Each of the two stator legs in a washer pump's motor carries 1,400 turns of 0.335 mm enamelled wire at 115 V, and this part holds that winding and insulates it from the iron. The leg is a stack of 80 steel sheets, 12 mm wide and 40 mm high, and slides in endwise. Measured from the middle of the leg and the inner face of its yoke, the rotor's well begins 36.6 mm along the leg, the second leg's middle is 28 mm to one side with an equal winding on it, the cup's wall is 15.5 mm to the other side, and the cup's floor, on which this part stands, is 27 mm below; a fuse cuts the current at 130 °C, resin fills the space round the winding, and with two in a pump we need 40,000 a year.

1,400 turns have to fit between yoke and well without touching iron. The former is a rectangular tube with two end flanges, moulded in PBT-GF30 V0, a flame-retardant insulator that stays solid at the fuse's 130 °C.

- **Tube.** The opening is 12.2 x 40.8 mm. The extra height is for the stack, whose sheet tolerances add up. A 0.9 mm wall lies between wire and leg.
- **Winding room.** It is 33 mm long and 5.7 mm deep, 188 mm². The copper fills 1,400 x 0.088 = 123 mm² of that, or 65%, so the wire must be laid in even layers.
- **Flanges.** They are 54 mm high, which puts the leg at its height when they stand on the floor. Their 25.4 mm width leaves 2.6 mm between the two formers. They thin from 1.2 to 0.9 mm toward the sides, as draft for the mould.
- **Length.** 35.4 mm overall fits the 36.6 mm available.

CAD program (build123d, mm):

```python
"""Coil former, with its middle at the origin: the leg runs along z, y points up, and the yoke's inner face is at z = 18."""

from build123d import *

DRAFT = 0.7
WALL = 2
CHAMBER_H = 17
STACK_Z = 26
STACK_H = 40
POLE_W = 12
COIL_L = 33
FORMER_T = 1
FLANGE_T = 1.2
POLE_PLAY = 0.1
STACK_PLAY = 0.4


def round_pole(inner, outer, length):
    """A sleeve along z round one leg of the stator, between two distances from it."""
    height = STACK_H + 2 * (STACK_PLAY - POLE_PLAY)
    with BuildPart() as p:
        with BuildSketch():
            RectangleRounded(POLE_W + 2 * outer, height + 2 * outer, outer)
            RectangleRounded(POLE_W + 2 * inner, height + 2 * inner, inner, mode=Mode.SUBTRACT)
        extrude(amount=length / 2, both=True)
    return p.part


with BuildPart() as p:
    with BuildSketch(Plane.YZ), GridLocations(0, COIL_L + FLANGE_T, 1, 2):
        Rectangle(2 * STACK_H, FLANGE_T)
    extrude(amount=POLE_W + 1, both=True, taper=DRAFT)
    add(round_pole(POLE_PLAY, STACK_Z - STACK_PLAY + POLE_PLAY - CHAMBER_H - WALL, 2 * COIL_L), mode=Mode.INTERSECT)
    add(round_pole(POLE_PLAY, FORMER_T, COIL_L + FLANGE_T))

result = p.part
```
